- Closes the battery bay in a robot vacuum's belly; the owner opens it with a screwdriver every few years.
- Datum: robot's centre on the floor; x left, y rear, z up.
- Recess in the belly: z = 10 to 12, x = -62.2 to -9.8, y = -101.2 to -18.8, corners 4.2, cut by a circle of radius 25.8 about (0, -113).
- Bay above: x = -59.87 to -20.63, y = -98.87 to -20.63 at z = 12, narrowing upward by 0.6° a side. The 195 g pack, 37 wide in x, 76 long in y and 37 high, its long edges rounded by 9 and its ends flat, rests on the door, pressed down by a foam pad.
- Along the edge x = -62.2 two notches, 12.6 wide, at y = -62 and -34, lead to free room 4.2 long on top of the chassis floor, z = 12.2 to 15.2.
- Pilot holes for 2.2 mm screws at (-15, -81) and (-15, -29); the screws have wafer heads, 4.2 wide and 0.9 high.
- The belly may slide over sills with the robot's full 30 N.
- Must not feed a flame from the pack.
- 200,000 a year.

The pack lies directly on this door, so the material is a V0 grade of ABS. A moulding gives the plate, its ribs and its hooks in one piece.

The plate is 2 mm thick and fills the recess flush with the belly, so nothing catches on a sill. It has 0.2 mm of play all round. When the belly slides over an edge, the load passes up into the recess's rim and the pack.

Screws on all sides would make four to lose. Instead two tabs, 12 mm wide and 1.6 mm thick, hook 3 mm over the chassis floor on one side. The door goes in tilted, swings up, and needs only two screws opposite. Their heads sink into 0.9 mm counterbores, with 1.1 mm of plate left beneath.

Two ribs 2 mm high and 0.75 mm thick stand just inside the bay's long walls. They help to centre the door and stiffen the thin plate. Their outer faces allow for the bay's taper, and have 0.2 mm of play at the top. Set 0.15 mm further out, they would have only 0.05 mm there, and two mouldings of this size vary by more than that, so the door could jam. No ribs stand along the bay's short walls: they would leave the pack's flat ends only 0.15 mm each, but the pack can lie 0.7 mm off the bay's middle, and the screws would then press them into it. The pack's rounded edges clear the long ribs; lengthwise the recess centres the door. The tabs' lower edges are bevelled to find their way in.

The model, in FreeCAD:

```python
"""Battery door."""

import FreeCAD as App
import Part
from FreeCAD import Vector

SMALL, LARGE = 2.2, 2.9  # thread-forming screws
CLEAR = {SMALL: 2.5, LARGE: 3.2}
WALL = 2.2
BELLY, LEDGE = 10, 21  # underside, and the raised ledge under the nose
FLOOR = BELLY + WALL
CASTER_Y = -113
CASTER_R = 23
BATTERY_BAY = (-60, -20.5, -99, -20.5)
DOOR, DOOR_T, DOOR_SCREWS = (-62, -10, -101, -19), 2, [(-15, -81), (-15, -29)]
DOOR_TABS, DOOR_TAB_W, DOOR_TAB_L, DOOR_TAB_T = (-62, -34), 12, 3.2, 1.6  # they hook over the floor, opposite the screws


def block(x0, x1, y0, y1, z0, z1):
    (x0, x1), (y0, y1) = sorted((x0, x1)), sorted((y0, y1))
    return Part.makeBox(x1 - x0, y1 - y0, z1 - z0, Vector(x0, y0, z0))


def along_y(sketch, y0, y1):
    """A sketch in x and z, extruded from y0 to y1."""
    return sketch.translated(Vector(0, y0, 0)).extrude(Vector(0, y1 - y0, 0))


def rod(d, z0, z1, at=(0, 0)):
    return Part.makeCylinder(d / 2, abs(z1 - z0), Vector(*at, min(z0, z1)))


door = block(*DOOR, BELLY, BELLY + DOOR_T)
corners = [e for e in door.Edges if e.BoundBox.ZLength > DOOR_T / 2]
door = door.makeFillet(4, corners)
door = door.cut(rod(2 * (CASTER_R + 3), BELLY - 1, BELLY + DOOR_T + 1, (0, CASTER_Y)))

# ribs along the bay's long walls, clear of its taper; none at the pack's flat ends
ribs = [
    block(x + s * 0.35, x + s * 1.1, BATTERY_BAY[2] + 3, BATTERY_BAY[3] - 3, BELLY + DOOR_T, BELLY + DOOR_T + 2)
    for x, s in zip(BATTERY_BAY[:2], (1, -1))
]

tip, seat, top = DOOR[0] - DOOR_TAB_L, BELLY + DOOR_T, FLOOR + DOOR_TAB_T
points = [
    (DOOR[0], seat),
    (BATTERY_BAY[0] + 0.5, seat),
    (BATTERY_BAY[0] + 0.5, top),
    (tip, top),
    (tip, FLOOR + 0.6),
    (tip + 1, FLOOR),
    (DOOR[0], FLOOR),
]
tab = Part.Face(Part.makePolygon([Vector(x, 0, z) for x, z in points + points[:1]]))
tabs = [along_y(tab, y - DOOR_TAB_W / 2, y + DOOR_TAB_W / 2) for y in DOOR_TABS]

door = door.multiFuse(ribs + tabs).removeSplitter()

for p in DOOR_SCREWS:
    door = door.cut(rod(CLEAR[SMALL], 0, LEDGE, p))
    door = door.cut(rod(4.8, 0, BELLY + 0.9, p))

result = door
Part.show(result)
```
